A suspension strut pushes on a ball stud that is screwed into an aluminium bracket. This part holds the stud's shoulder off the bracket.

- Datum: the bracket's face, on the stud's axis.
- The stud's shoulder, a 16 mm hexagon, must stand 10.53 mm from that face. The M10 stud passes through and is tightened to 25 kN.
- The ball's centre is 13 mm beyond the shoulder. It takes up to 2,800 N square to the stud.
- Room: a plate lies 11 mm above the axis, and the bracket ends 12 mm to one side. The suspension's arm swings beside the bracket and comes up to 11.5 mm below the axis.
- The bracket yields at about 276 MPa.
- Outdoors, with spray and salt. 240 a year.

The strut's force acts 23.5 mm from the bracket, so 2,800 N bends the joint with 66 N m. The ring has to spread that without denting the aluminium.

At 20 mm outside, with 0.3 mm edge breaks, the end face is 204 mm² with a section modulus of 648 mm³. The pressure peaks at 25,000 / 204 + 66,000 / 648 = 224 MPa, below the bracket's yield. A 16 mm ring would reach about 500 MPa and sink in. The plate above leaves no room for much more than 20 mm.

The bore is 10.2 mm, which slips over the thread and keeps the ring centred. Stainless 303 turns freely from bar and stands the spray, though salt may stain it. It is a plain ring, parted to 10.53 mm.

The part in CadQuery (millimetres):

```python
"""Strut spacer, turned about the stud's axis, z.

The bracket's face lies at z = 158 and the stud's shoulder at z = 147.47; z = 0 is the vehicle's middle.
"""

import cadquery as cq

SLAB = 9.53

ARM_X = 157  # outer face of the swing arm, which is SLAB thick; the stud's shoulder is level with its inner face
BALL_THREAD = 10
BRACKET_IN = 158

result = (
    cq.Workplane("XY", origin=(0, 0, ARM_X - SLAB))
    .circle(20 / 2)
    .circle((BALL_THREAD + 0.2) / 2)
    .extrude(BRACKET_IN - (ARM_X - SLAB))
    .edges("%CIRCLE")
    .chamfer(0.3)
)
```
